- Cross frame under the wing of a foam model aeroplane. The same piece is used at the main wing tube and at the rear rod.
- Datum: centreline and ground line (Z 0).
- Side plates: 3 thick, inner faces at ±36, feet at Z 108, slots 12.2 high × 3.2 wide centred at Z 122.
- Equipment tray: 3 thick, top at Z 76, with tabs 12 wide at ±18.
- Carbon rods of 3 mm run past at Z 74: axis at ±43.1 at one station, ±40.9 at the other.
- Leads pass at ±24, Z 101 to 112, and near the middle at Z 124. At the rear station a thin signal lead passes near the middle at Z 88, and two 3.5 mm power leads pass near Z 64.5, within ±20.
- Room: ±44, from Z 48 up to the hatch's underside at Z 137. The foam can be grooved to suit.
- The battery sled's tongue, 24 wide, slides through on the centreline at Z 51 to 53, under both stations, when the pack is changed.
- Load: in a 4 g pull-up each side plate lifts with 47 N.
- 12,000 a year.

Lift arrives at two tabs and has to spread into soft foam, so the frame wants a long glued edge and little weight. Laser-cut 3 mm plywood gives both.

It is 84 mm wide below the side plates and 72 mm between them, with 16 mm radii at the bottom corners. Tabs 12 mm high reach through the plates to their outer faces. At 47 N the shear in a tab is 47 / (12 × 3) = 1.3 MPa.

The middle is opened by a 58 × 46 mm window with a diagonal cross of 6 mm strips, which keeps the frame from racking. The upper leads go through its triangles. A 52 × 9 mm slot below passes the power leads at the rear station.

Two slots take the tray's tabs. Notches 6.3 mm deep clear the carbon rods at both stations, so one shape serves twice. The top edge, at Z 136.5, stays under the hatch. The bottom edge, at Z 55, clears the sled's tongue by 2 mm.

CAD program (CadQuery, mm):

```python
"""Former, drawn flat: X runs across from the centreline, and Y is the height Z above the ground line."""

import math
import cadquery as cq

PLY = 3
TAB_PLAY = 0.2
FORMER_HALF, FORMER_FOOT, FORMER_TOP = 42, 55, 136.5
PLATE_X, PLATE_FOOT, PLATE_TAB_Z, FRAME_TAB = 36, 108, 122, 12
TRAY_Z = 76
TRAY_TAB_X = 18
STIFFENER_D = 3
STIFFENER_Z = 74


def sheet():
    return cq.Workplane("XY", origin=(0, 0, -PLY / 2))


def former_outline():
    foot_z = (FORMER_FOOT + PLATE_FOOT) / 2
    plate_z = (FORMER_FOOT + FORMER_TOP) / 2
    plate = sheet().center(0, plate_z).rect(2 * PLATE_X, FORMER_TOP - FORMER_FOOT).extrude(PLY)
    return (
        sheet()
        .center(0, foot_z)
        .rect(2 * FORMER_HALF, PLATE_FOOT - FORMER_FOOT)
        .extrude(PLY)
        .union(plate)
        .edges("|Z")
        .edges("<Y")
        .fillet(16)
    )


window_z, window = 107, (58, 46)
lattice = sheet().rect(*window).extrude(PLY)  # four triangles round a cross brace
for way in (1, -1):
    brace = sheet().rect(90, 6).extrude(PLY)
    angle = way * math.degrees(math.atan2(window[1], window[0]))
    lattice = lattice.cut(brace.rotate((0, 0, 0), (0, 0, 1), angle))
lattice = lattice.edges("|Z").fillet(2)

tabs = sheet().center(0, PLATE_TAB_Z).rect(2 * (PLATE_X + PLY), FRAME_TAB).extrude(PLY)
lead_way = sheet().center(0, FORMER_FOOT + 9.5).slot2D(52, 9).extrude(PLY)  # way for the heavy leads
tray_slots = (
    sheet()
    .pushPoints([(way * TRAY_TAB_X, TRAY_Z - PLY / 2) for way in (1, -1)])
    .rect(FRAME_TAB + TAB_PLAY, PLY + TAB_PLAY)
    .extrude(PLY)
)
stiffener_notches = (
    sheet()
    .pushPoints([(way * FORMER_HALF, STIFFENER_Z) for way in (1, -1)])
    .rect(12.6, STIFFENER_D + TAB_PLAY)
    .extrude(PLY)
)

former = (
    former_outline()
    .union(tabs)
    .cut(lattice.translate((0, window_z, 0)))
    .cut(lead_way)
    .cut(tray_slots)
    .cut(stiffener_notches)
)

result = former
```
